For a small double-acting air cylinder, 300 a year, we need the piston. Heights in mm from the cylinder's blind floor, with the piston down.
- Bore: 28.575 mm as machined, 28.535 mm once hard anodised. A separate guide ring above keeps the piston central.
- Lower port: a 1.6 mm airway centred at 2.3. It must stay open.
- Seal: four-lobed ring AS568-119, 2.62 mm thick.
- Ring magnet: 22 × 14 × 3 mm, from 8.8 up, brittle, not to be clamped. A washer sits on the piston at 12.0.
- Rod: 6.47 mm spigot from 7.8 up, sealed by a 6.5 × 1 mm O-ring. An M4 × 12 screw from below, head 7 × 4 mm, holds it.
- Load: 8 bar on either face. The floor ends the stroke.

The seal has to run true to the rod, so the piston is turned from 6061-T6 bar with lands, seal groove, magnet seat and rod bore in one chucking.

At 28.25 mm it clears the anodised bore by 0.14 mm a side. The seal groove is 23.83 mm in diameter and squeezes the ring about 10 %, low enough to keep friction down.

The underside lands on a 16 mm pad, 0.6 mm high. Above it a 25 mm relief reaches 3.3 mm, past the top of the airway at 3.1 mm, so air can always get under the piston.

The magnet's seat is a 13.8 mm spigot that ends 0.2 mm above the magnet. The washer therefore clamps on aluminium and the magnet stays free. A groove of 8.1 mm in the rod bore squeezes the small O-ring by 18 %, which stops leakage through the screw's hole. The head sinks into a 4.4 mm deep counterbore.

CAD program (CadQuery, mm):

```python
"""Piston."""

import cadquery as cq

EDGE = 0.3
PISTON_D, PISTON_H, PAD_D, PAD_H = 28.25, 8.8, 16, 0.6
RELIEF_D, RELIEF_H = 25, 3.3  # keeps the lower port open with the piston down
SEAL_GROOVE_D, SEAL_GROOVE_Z, SEAL_GROOVE_W = 23.83, 4.3, 3.3  # squeezes the ring 10% in the coated bore
MAGNET_BORE = 14
MAGNET_H = 3
MAGNET_SEAT_D, MAGNET_SEAT_TOP = MAGNET_BORE - 0.2, PISTON_H + MAGNET_H + 0.2
PISTON_BORE_D, PISTON_BORE_Z, PISTON_CBORE_D, PISTON_CBORE_L = 6.5, 7.2, 8, 4.4
ROD_SCREW_HOLE_D = 4.5
SPIGOT_GROOVE_D = 8.1
SPIGOT_GROOVE_Z = 8.8
SPIGOT_GROOVE_W = 1.4


r, groove_top, inner_top = PISTON_D / 2, SEAL_GROOVE_Z + SEAL_GROOVE_W, SPIGOT_GROOVE_Z + SPIGOT_GROOVE_W
piston = (
    cq.Workplane("XZ")
    .polyline([
        (PISTON_CBORE_D / 2, 0), (PAD_D / 2, 0), (PAD_D / 2 + PAD_H, PAD_H),
        (RELIEF_D / 2, PAD_H), (RELIEF_D / 2, RELIEF_H), (r - EDGE, RELIEF_H), (r, RELIEF_H + EDGE),
        (r, SEAL_GROOVE_Z), (SEAL_GROOVE_D / 2, SEAL_GROOVE_Z), (SEAL_GROOVE_D / 2, groove_top), (r, groove_top),
        (r, PISTON_H - EDGE), (r - EDGE, PISTON_H), (MAGNET_SEAT_D / 2, PISTON_H),
        (MAGNET_SEAT_D / 2, MAGNET_SEAT_TOP - EDGE), (MAGNET_SEAT_D / 2 - EDGE, MAGNET_SEAT_TOP),
        (PISTON_BORE_D / 2 + EDGE, MAGNET_SEAT_TOP), (PISTON_BORE_D / 2, MAGNET_SEAT_TOP - EDGE),
        (PISTON_BORE_D / 2, inner_top), (SPIGOT_GROOVE_D / 2, inner_top),
        (SPIGOT_GROOVE_D / 2, SPIGOT_GROOVE_Z), (PISTON_BORE_D / 2, SPIGOT_GROOVE_Z),
        (PISTON_BORE_D / 2, PISTON_BORE_Z), (ROD_SCREW_HOLE_D / 2, PISTON_BORE_Z),
        (ROD_SCREW_HOLE_D / 2, PISTON_CBORE_L), (PISTON_CBORE_D / 2, PISTON_CBORE_L),
    ])
    .close()
    .revolve(360, (0, 0, 0), (0, 1, 0))
)

result = piston
```
